Design the ring that seals a plain 6.35 mm tube into a fitting for HF, solvents and ultrapure water, at 7 bar cold and about 2 bar at 200 °C. Take the fitting's mouth as datum. Inside it, a cone of 11° a side narrows from 9.2 mm to a 6.6 mm socket, 6.7 mm deep. Outside, a firmer gripping ring waits with its tip 6.1 mm from the mouth: its nose is 8.2 mm in diameter and 2.3 mm long, chamfered at 45° to 6.9 mm, with a 10.6 mm flange behind. A nut with a 10.8 mm pocket then pushes that ring 2.86 mm toward the mouth, with about 150 N by fingers and 380 N by spanner. The tube must slide through freely before tightening. Yearly need: 20,000.

The ring has to yield onto both tube and cone under a modest push, and resist the chemicals, so it is PTFE. PTFE won't flow in a mould, so it is turned from rod.

Its cone is 8° a side against the 11° it enters, which makes the tip touch first. The tip is 7.3 mm outside with a 6.45 mm bore: 0.1 mm of play on the tube and a 0.43 mm wall that closes easily. The cone grows to 10.6 mm, which clears the pocket by 0.1 mm a side.

The rear face has an 8.3 mm recess, 0.8 mm deep, with a 45° floor that matches the gripping ring's chamfer and cams its nose inward. The rim round the recess is 1.15 mm wide, 0.85 mm of it flat, and gives the flange something to land on. Overall length is 12.5 mm.

The part in CadQuery (millimetres):

```python
"""Front ferrule, the sealing ring.

Z runs outward from its tip, at 0, to its rear face. The tip first touches the cone 4.9 mm inside the fitting's mouth.
"""

import cadquery as cq
from math import radians, tan


def slope(angle):
    return tan(radians(angle))


TUBE_D = 6.35
FERRULE_D, EDGE_R = 10.6, 0.3
SLIDE_D = TUBE_D + 0.1
FRONT_L, FRONT_ANGLE = 12.5, 8
FRONT_TIP_D = 7.3
FRONT_CONE_L = (FERRULE_D - FRONT_TIP_D) / 2 / slope(FRONT_ANGLE)
BACK_NOSE_D = 8.2
RECESS_D, RECESS_L, CAM_ANGLE = BACK_NOSE_D + 0.1, 0.8, 45
RECESS_DEPTH = RECESS_L + (RECESS_D - SLIDE_D) / 2 / slope(CAM_ANGLE)


def half(*rows):
    """Half section of a round piece, from rows of (diameter, z)."""
    return [(d / 2, z) for d, z in rows]


ferrule = (
    cq.Workplane("XZ")
    .polyline(half((SLIDE_D, 0), (FRONT_TIP_D, 0), (FERRULE_D, FRONT_CONE_L), (FERRULE_D, FRONT_L),
                   (RECESS_D, FRONT_L), (RECESS_D, FRONT_L - RECESS_L), (SLIDE_D, FRONT_L - RECESS_DEPTH)))
    .close()
    .revolve(360, (0, 0, 0), (0, 1, 0))
    .faces(">Z")
    .edges(cq.selectors.RadiusNthSelector(-1))
    .fillet(EDGE_R)
)

result = ferrule
```
